- Needed: 400 a year, for the upright shaft of an aircraft door hinge that shortens for fitting.
- Job: join a tube below to a spigot above, and pass 150 N m and bending between them.
- Datum: this tube's lower end, heights upward.
- Lower neighbour: 32.96 mm in diameter, enters to 101.4, crossed by a 9.51 bolt at 81.1. With the bolt out it must slide at least 55 further in.
- Upper neighbour: a 24.09 shank whose end is at 256.2 and whose flange is at 310.7. A 7.92 bolt crosses it at 271.5, parallel to the first. Unbolted, it must come down 20.
- The upper bolt's plain grip is 50.8, of which 19.6 is taken by washers and a spring post.
- Bolt play about 0.02 mm.
- Rain and condensation.

The lower neighbour needs at least 156 mm of socket. I bore 33 mm by 170 deep, 5.2 diameters, which a boring bar can still hold true. Around it the outside is 38.1 mm, a wall of 2.55. The centre bolt presses there at 4,545 / (2.55 × 9.53) = 187 MPa.

Higher up, the bolt's grip sets the outside at 50.8 − 19.6 = 31.2 mm. The wide part runs on 6.6 mm past the socket's floor before it steps down with a 2.4 radius, so the wall never thins at the change.

The upper seat is 24.13 by 56 deep and gives the shank its 20 mm of travel with some to spare. The tube ends at 286.8, 15.3 past its bolt's axis and clear of the lowered flange. Between the seats the bore stays at 23 mm.

It is turned and bored from heavy-wall 420 stainless, hardened, ground and then jig ground at the 7.94 and 9.53 holes.

The model, in CadQuery:

```python
"""Upper tube."""

import math

import cadquery as cq

BREAK = 0.4
LEAD_IN = 0.8
UPPER_SPIGOT = dict(shank=56, bore=46, tip=14.2, far=90)  # the spigot above; only its shank's length is used here
CENTRE_BOLT_Z = 304.1
UPPER_BOLT_Z = 494.5
BOLT_EDGE = 15.3
BOLT_ANGLE = -67.07
TUBE_D = 31.2
WIDE_D = 38.1
STEP_R = 2.4
TUBE_BORE, SEAT_D, SOCKET_D, SOCKET_FLOOR_D, SOCKET_L = 23, 24.13, 33, 31, 170  # bores
UPPER_SEAT_L = UPPER_SPIGOT["shank"]
UPPER_TUBE_Z, WIDE_L = 223, 178.6
UPPER_TUBE_L = UPPER_BOLT_Z + BOLT_EDGE - UPPER_TUBE_Z
END = dict(d=7.92, pitch=25.4 / 24, grip=50.8, thread=11.9, head=(14, 3.8), nut=(12.7, 9.1), washer=14.3, hole=7.94)
CENTRE = dict(d=9.51, pitch=25.4 / 24, grip=61.9, thread=14.7, head=(16.5, 4.6), nut=(14.3, 11.9), washer=15.9, hole=9.53)


def across(z, angle):
    """A place on the axis whose z points outward at that angle."""
    a = math.radians(angle)
    return cq.Workplane(cq.Plane(origin=(0, 0, z), xDir=(0, 0, -1), normal=(math.cos(a), math.sin(a), 0)))


UPPER_TUBE_HOLES = [(CENTRE_BOLT_Z - UPPER_TUBE_Z, CENTRE["hole"], BOLT_ANGLE), (UPPER_TUBE_L - BOLT_EDGE, END["hole"], BOLT_ANGLE)]

tube = (
    cq.Workplane("XZ")
    # outside
    .moveTo(WIDE_D / 2 - BREAK, 0)
    .lineTo(WIDE_D / 2, BREAK)
    .lineTo(WIDE_D / 2, WIDE_L - BREAK)
    .lineTo(WIDE_D / 2 - BREAK, WIDE_L)
    .lineTo(TUBE_D / 2 + STEP_R, WIDE_L)
    .tangentArcPoint((-STEP_R, STEP_R), relative=True)
    .lineTo(TUBE_D / 2, UPPER_TUBE_L - LEAD_IN)
    .lineTo(TUBE_D / 2 - LEAD_IN, UPPER_TUBE_L)
    # seat
    .lineTo(SEAT_D / 2 + BREAK, UPPER_TUBE_L)
    .lineTo(SEAT_D / 2, UPPER_TUBE_L - BREAK)
    .lineTo(SEAT_D / 2, UPPER_TUBE_L - UPPER_SEAT_L)
    .lineTo(TUBE_BORE / 2, UPPER_TUBE_L - UPPER_SEAT_L - 1)
    # socket
    .lineTo(TUBE_BORE / 2, SOCKET_L + 2)
    .lineTo(SOCKET_FLOOR_D / 2, SOCKET_L + 2)
    .lineTo(SOCKET_FLOOR_D / 2, SOCKET_L + 1)
    .lineTo(SOCKET_D / 2, SOCKET_L)
    .lineTo(SOCKET_D / 2, BREAK)
    .lineTo(SOCKET_D / 2 + BREAK, 0)
    .close()
    .revolve(360, (0, 0, 0), (0, 1, 0))
)

for z, d, angle in UPPER_TUBE_HOLES:
    tube = tube.cut(across(z, angle).circle(d / 2).extrude(WIDE_D, both=True))

result = tube
```
